In the gear train that tilts a crawler's camera, one shaft joins two planes of gears and must slip when the camera is knocked. This part is its core; 1,200 a year.

Heights run from the fork's face.
- It turns on a fixed 3 mm pin.
- Upper plane: it drives an idler of 37 teeth, module 0.5, at 16.75 mm between axes, from 5.5 to 9.5 mm. A cover lies at 9.8 mm.
- Lower plane: a loose wheel with a 6 mm bore, from 2.7 to 4.9 mm, driven by the motor. It reaches under the idler.
- The wheel should carry this part along up to about 0.5 N m, then slip. A disc spring, 12.5 x 6.2 x 0.5, gives 290 N at a fitted height of 0.6 mm. A circlip for a 6 mm shaft, 0.7 mm thick, is to hold it.
- Dry gas, light grease, slow turning.

An axis distance of 16.75 mm at module 0.5 makes 67 teeth in all, so this gear has 30. At the slip torque its teeth carry 0.5 N m / 7.5 mm = 67 N. On a 4 mm face that is below 100 MPa at the root, which brass C360 bears; brass also turns and hobs cleanly at this size.

Below the teeth stands a collar, 13 mm across and 0.6 mm high. It is the friction face for the loose wheel, and it keeps that wheel clear of the idler's underside.

Under the collar a hub of 5.96 mm carries the wheel, then the spring, then the circlip in a groove of 5.7 mm. The groove's place fixes the spring at 0.6 mm, so there is nothing to adjust. The hub ends 0.1 mm above the fork. One 3.05 mm bore runs through the full length, which keeps the gear upright on its pin. The slip torque depends on friction and is to be tested.

CAD program (build123d, mm):

```python
"""Cluster gear. The slip wheel turns on its hub; a disc spring behind a circlip presses it to the collar with 290 N.
z = 0 is the underside of the teeth, 5.5 mm above the fork's face; z points away from the fork."""

import math
from build123d import *

ADD, CUT = Mode.ADD, Mode.SUBTRACT
UP = (0, 0, 1)
LEFT = (1, 0, 0)
AFT = (0, 1, 0)
SIDES = (-1, 1)  # right, left
FORK_X = 26
FINE = 0.5
FINE_W = 4
CLUSTER_TEETH = 30
SLIP_WHEEL_X = 28.7
SLIP_WHEEL_W = 2.2
CLUSTER_GROOVE_D = 5.7
TILT_GEAR_X = 31.5


def polar(r, angle):
    return r * math.cos(math.radians(angle)), r * math.sin(math.radians(angle))


def upward(face):
    return face if face.normal_at().Z > 0 else -face


def outline(corners):
    """A face through corners (u, v) or (u, v, fillet radius)."""
    runs = []
    for k, corner in enumerate(corners):
        p = Vector(*corner[:2])
        if len(corner) < 3 or not corner[2]:
            runs.append((p,))
            continue
        a, b = ((Vector(*corners[j % len(corners)][:2]) - p).normalized() for j in (k - 1, k + 1))
        half = math.radians(a.get_angle(b)) / 2
        leg = corner[2] / math.tan(half)
        runs.append((p + a * leg, p + (a + b).normalized() * corner[2] * (1 / math.sin(half) - 1), p + b * leg))
    edges = []
    for run, following in zip(runs, runs[1:] + runs[:1]):
        if len(run) == 3:
            edges.append(Edge.make_three_point_arc(*run))
        if (following[0] - run[-1]).length > 1e-5:
            edges.append(Edge.make_line(run[-1], following[0]))
    return upward(Face(Wire(edges)))


def prism(sketch, axis, start, end, mode=ADD):
    """Extrudes a sketch along x (drawn in y, z), y (drawn in x, z) or z (drawn in x, y)."""
    plane, way = {"x": (Plane.YZ.offset(start), LEFT), "y": (Plane.XZ.offset(-start), AFT), "z": (Plane.XY.offset(start), UP)}[axis]
    faces = [f.moved(plane.location) for s in (sketch if isinstance(sketch, list) else [sketch]) for f in s.faces()]
    extrude(faces, amount=abs(end - start), dir=Vector(way) * math.copysign(1, end - start), mode=mode)


def turned(profile, places=(Location(),), mode=ADD):
    """Revolves corners (radius, z) about the z axis of each place."""
    solid = Solid.revolve(outline(profile).moved(Plane.XZ.location), 360, Axis.Z)
    add([solid.moved(p) for p in places], mode=mode)


def holes(places, d, depth, bore=0, bore_depth=0, sink=0):
    """Holes down from places, with a counterbore or a 90 degree countersink."""
    mouth = [(bore / 2, 0), (bore / 2, -bore_depth), (d / 2, -bore_depth)] if bore else [(sink / 2, 0), (d / 2, (d - sink) / 2)] if sink else [(d / 2, 0)]
    turned([(0, 0), *mouth, (d / 2, -depth), (0, -depth)], places, CUT)


def flank(module, teeth, r, backlash, shift=0):
    """Half the angle that a 20 degree involute tooth takes at radius r."""
    involute = lambda a: math.tan(a) - a
    alpha, pitch = math.radians(20), module * teeth / 2
    base = pitch * math.cos(alpha)
    thick = module * (math.pi / 2 + 2 * shift * math.tan(alpha)) - backlash
    return math.degrees(thick / 2 / pitch + involute(alpha) - involute(math.acos(base / max(r, base))))


def gear(module, teeth, shift=0):
    """A spur gear's outline, with a tooth on +u."""
    pitch = module * teeth / 2
    root, tip = pitch - (1.25 - shift) * module, pitch + (1 + shift) * module
    foot = max(root, pitch * math.cos(math.radians(20)))
    half = lambda r: flank(module, teeth, r, 0.07 * module, shift)
    radii, step, edges = (foot, (foot + tip) / 2, tip), 360 / teeth, []
    for k in range(teeth):
        a = k * step
        edges += [Edge.make_three_point_arc(*(polar(r, a + s * half(r)) for r in radii)) for s in SIDES]
        edges.append(Edge.make_line(polar(tip, a - half(tip)), polar(tip, a + half(tip))))
        edges.append(Edge.make_line(polar(root, a + half(root)), polar(root, a + step - half(root))))
        if foot > root:
            edges += [Edge.make_line(polar(root, a + s * half(root)), polar(foot, a + s * half(root))) for s in SIDES]
    return Face(Wire(edges))


SLIP_WHEEL_Z = SLIP_WHEEL_X - TILT_GEAR_X
DISC_FITTED = 0.6
CLUSTER_CLIP_Z = SLIP_WHEEL_Z - DISC_FITTED - 0.7

end, collar, clip, groove = FORK_X + 0.1 - TILT_GEAR_X, SLIP_WHEEL_Z + SLIP_WHEEL_W, CLUSTER_CLIP_Z, CLUSTER_GROOVE_D / 2
with BuildPart() as wheel:
    prism(gear(FINE, CLUSTER_TEETH), "z", 0, FINE_W)
    turned([(0, end), (2.7, end), (2.98, end + 0.3), (2.98, clip), (groove, clip), (groove, clip + 0.75), (2.98, clip + 0.75), (2.98, collar), (6.5, collar), (6.5, 0), (0, 0)])
    holes([Pos(0, 0, FINE_W)], 3.05, FINE_W - end)

result = wheel.part
```
